A slip clutch in a toy gearbox needs a piece that holds its spring down and also guides the upper end of the output shaft. Measure from the end of the clutch hub's sleeve, which is fixed on the 2 mm knurled steel shaft. The spring stands on a gear at -2.0 mm; it is 6.8 mm across outside and 5.4 inside, 6.7 mm long when free, with 5.4 N/mm. It must press with 12 N, and with 15 N as the gear lifts by 0.6 mm to slip. The lid's ceiling lies at 3.6 mm over a room 8 mm across, and a 4.12 mm hole goes on through it to 4.8 mm. The piece turns with the shaft at up to 154 rpm, greased. Workers can't adjust the spring by feel, and a million are built a year.

The spring's force decides the clutch's torque, so its length must come from the piece itself. For 12 N the spring is squeezed by 2.2 mm to 4.5 mm, which puts its upper seat 2.5 mm above the sleeve. The cap is pressed down until it meets the sleeve, and the length is right.

Below the seat a plug of about 5 mm centres the spring. The seat is a flange, 7.2 mm across and 1 mm thick. It covers the whole coil and stays 0.1 mm under the ceiling.

Above it, a 4 mm journal runs in the lid's hole and ends flush with the top. This larger journal spares the lid a hole that bears on the shaft's knurl.

Moulded acetal suits a greased bearing and grips the shaft without cracking. The bore is 1.97 mm, a press fit on the knurl, with a chamfer to lead the shaft in.

The model, in OpenSCAD:

```openscad
// Clutch cap. It is pressed on until it meets the hub, which sets the spring's length; its journal runs in the lid.

$fn = 96;

GRIPS = 1.97;
DOME = [5.2, 14.2, 15.4];
CLUTCH_FLANGE = 1;
SLEEVE_TOP = 10.6;
JOURNAL_D = 4;
CLUTCH_SPRING_D = 6.8;
CLUTCH_FIT = 4.5;
CLUTCH_SEAT = 8.6;

seat = CLUTCH_SEAT + CLUTCH_FIT - SLEEVE_TOP;
top = DOME[2] - SLEEVE_TOP;
r = CLUTCH_SPRING_D / 2;

module cap() {
    rotate_extrude()
        polygon([
            [GRIPS / 2, 0.3],
            [GRIPS / 2 + 0.3, 0],
            [r - 1.2, 0],
            [r - 0.9, 0.3],
            [r - 0.85, seat],
            [r + 0.2, seat],
            [r + 0.2, seat + CLUTCH_FLANGE],
            [JOURNAL_D / 2, seat + CLUTCH_FLANGE],
            [JOURNAL_D / 2, top - 0.3],
            [JOURNAL_D / 2 - 0.3, top],
            [GRIPS / 2, top]
        ]);
}

cap();
```
